A shear's rising carrier has a guide leg at each end. This piece joins leg and carrier, and works a limit switch. y runs rearwards from the carrier plate's rear face, z up from its top edge.

- Carrier plate: 20 mm thick, its end 141 mm high.
- Leg: tube 40 x 200 mm, y = -135 to 65, top at z = -177.
- A 40 mm square guide pad lies on the inner face at y = 40, z = -147, held from outside by two M6 screws 20 mm apart. Side thrust is 160 N (6.1 kN x tan 1.5°).
- Switch: fixed roller at z = 6, free tip at y = 61. It must be pressed 4 mm once the carrier has risen 28 mm, since the blades meet at 30, and stay pressed up to 114.
- An M10 eye bolt on top lifts 140 kg.
- An M12 bolt from inside, at y = -85, z = -154, lashes the carrier for transport.
- A link box, 62 x 64 mm, is welded to the outer faces of carrier plate and leg head, at y = -46 to 16, z = -137 to -73.
- One design for both ends; 200 a year.

A hollow leg can't offer a cam, deep threads and a sound weld to a 20 mm plate, so its top is solid. I flame-cut it from 40 mm S235, the width of the tube, and weld it on. The rear edge is then milled on the welded carrier, because the switch point depends on it.

The shape is an L. Its foot covers the tube's 200 mm and gives a shelf under the carrier plate. The upright, 65 mm deep, stands behind the plate, so the two meet on two faces.

The upright's rear edge is at y = 65, which presses the roller by 4 mm. Above z = -22 it slopes forward by 8 mm, so the roller is fully pressed at 22 + 6 = 28 mm of rise. From there to 114 mm it needs 86 mm of straight edge and has 155.

Holes for pad and lashing bolt run right through, so one piece fits left and right. The eye bolt's thread is 18 mm deep.

CAD program (FreeCAD, mm):

```python
"""Leg head. Joins the leg to the carrier's plate and the link box; the right one's rear edge is the cam of the carrier's switch.
Here the carrier plate's rear face is at y = 45, and z = 0 is the leg's top, 177 below the plate's top edge."""

import FreeCAD as App
import Part
from FreeCAD import Vector
from math import sqrt

RIGHT = Vector(1, 0, 0)
DOWN = Vector(0, 0, -1)
PITCH = {4: 0.7, 5: 0.8, 6: 1, 8: 1.25, 10: 1.5, 12: 1.75, 16: 2}
CLEAR = {4: 4.5, 5: 5.5, 6: 6.6, 8: 9, 10: 11, 12: 13.5, 16: 17.5}
CUT_Y = 45
TABLE_Z = 827
EAR_LOW = 686
LEG_T = 40
LEG_FRONT = -90
LEG_REAR = 110
LEG_SHOULDER = 20
LEG_TOP = 650
TRANSPORT_BOLT = (-40, 673)  # y and z on the inside of each leg's head
LEG_RAMP = (8, 22)
SIDE_PAD_Y = 85
SIDE_PAD_ZS = (140, 680)
SIDE_PAD_HOLES = (-10, 10)


def at_side(y, z):
    """A point on the leg's side at x = -LEG_T / 2; z is measured as on the whole machine."""
    return Vector(-LEG_T / 2, y, z - LEG_TOP)


def tap(place, along, d, depth):
    """A blind thread from the place; the core hole runs two pitches further and ends in the drill's point."""
    pitch = PITCH[d]
    core = round(d - pitch, 1)
    return [
        Part.makeCylinder(d / 2, depth, place, along),
        Part.makeCylinder(core / 2, 2 * pitch, place + along * depth, along),
        Part.makeCone(core / 2, 0, 0.3 * core, place + along * (depth + 2 * pitch), along),
    ]


ramp = [at_side(LEG_REAR, TABLE_Z - LEG_RAMP[1]), at_side(LEG_REAR - LEG_RAMP[0], TABLE_Z)]
shoulder_front = at_side(LEG_FRONT, EAR_LOW - LEG_SHOULDER)
shoulder_top = at_side(LEG_FRONT + LEG_SHOULDER, EAR_LOW)
shoulder_mid = at_side(
    LEG_FRONT + LEG_SHOULDER * (1 - 1 / sqrt(2)),
    EAR_LOW - LEG_SHOULDER * (1 - 1 / sqrt(2)),
)
corners = [
    shoulder_front,
    at_side(LEG_FRONT, LEG_TOP),
    at_side(LEG_REAR, LEG_TOP),
    *ramp,
    at_side(CUT_Y, TABLE_Z),
    at_side(CUT_Y, EAR_LOW),
    shoulder_top,
]
edges = Part.makePolygon(corners).Edges
edges.append(Part.Arc(shoulder_top, shoulder_mid, shoulder_front).toShape())
head = Part.Face(Part.Wire(edges)).extrude(RIGHT * LEG_T)

holes = [Part.makeCylinder(CLEAR[6] / 2, LEG_T, at_side(SIDE_PAD_Y, SIDE_PAD_ZS[1] + k), RIGHT) for k in SIDE_PAD_HOLES]
holes.append(Part.makeCylinder(12 / 2, LEG_T, at_side(*TRANSPORT_BOLT), RIGHT))  # the carrier is lashed down by this bolt for shipping
holes += tap(Vector(0, (CUT_Y + LEG_REAR) / 2, TABLE_Z - LEG_TOP), DOWN, 10, 18)  # for an eye bolt
for hole in holes:
    head = head.cut(hole)

result = head
Part.show(result)
```
